Oil poured into a lubrication pump passes a wire mesh cup in the filler neck. This part holds the cup and lets the user lift it out for washing. Heights are from the seat in the neck.
- Seat: a recess 36.8 mm across and 1.5 mm deep, round a hole of 29.8 mm.
- Mesh cup: stainless, 0.3 mm thick, 26 mm across at the mouth and 23 mm at its closed base, 45 mm deep. Its mouth is level with the seat.
- A soft gasket presses on the top, which must be flush with the neck.
- A bolt head stands 47 mm below the seat.
- Mineral oil at 5 to 40 °C; only the weight of poured oil as load.
- As much mesh as possible stays open.
- Yearly need: 10,000.

Moulding the frame straight onto the mesh holds it all round without a second joining step. PP withstands oil and washing.

The flange is 36 mm across and 1.5 mm thick, so it fills the recess flush and has 0.4 mm of play at its edge. Below it the frame is a cone 1.5 mm thick over the mesh, 29 mm across at the top, which passes the 29.8 mm hole.

Two rings 3.5 mm high hold the mesh at mouth and base, joined by four ribs 3 mm wide. The four windows between them stay open, and the base is left entirely to the mesh. The flange also covers the mesh's cut edge, so no wires prick the fingers.

The frame ends level with the cup, 45 mm down, 2 mm above the bolt head. The windows' upper and lower edges slope so that the mould halves can shut on the mesh and draw off sideways.

CAD program (OpenSCAD, mm):

```openscad
// Strainer frame.

$fn = 96;

BASKET_FLANGE_D = 36;
BASKET_FLANGE_T = 1.5;
BASKET_L = 45;
BASKET_TOP_D = 26;
BASKET_END_D = 23;
BASKET_WALL = 1.5;
BASKET_RING_H = 3.5;
BASKET_RIB_W = 3;
MESH_T = 0.3;
BASKET_D = BASKET_TOP_D + 2 * BASKET_WALL;

function basket_r(z) = (BASKET_TOP_D + (BASKET_TOP_D - BASKET_END_D) * z / BASKET_L) / 2;

top = basket_r(0);
end = basket_r(-BASKET_L);

module basket() {
    rotate_extrude()
        polygon([
            [top - MESH_T, 0],
            [top, 0],
            [end, -BASKET_L],
            [end + BASKET_WALL, 0.2 - BASKET_L],
            [top + BASKET_WALL, 0],
            [BASKET_FLANGE_D / 2, 0.25],
            [BASKET_FLANGE_D / 2, BASKET_FLANGE_T],
            [top - MESH_T + 0.1, BASKET_FLANGE_T]
        ]);
}

// four windows between the ribs
module windows() {
    difference() {
        rotate_extrude()
            polygon([
                [end, BASKET_RING_H - BASKET_L],
                [2 * end, BASKET_RING_H - BASKET_L - 1.5],
                [2 * end, 1 - BASKET_RING_H],
                [end, -BASKET_RING_H]
            ]);
        for (a = [0, 90])
            rotate([0, 0, a])
                translate([-BASKET_D, -BASKET_RIB_W / 2, -BASKET_L])
                    cube([2 * BASKET_D, BASKET_RIB_W, BASKET_L]);
    }
}

difference() {
    basket();
    windows();
}
```
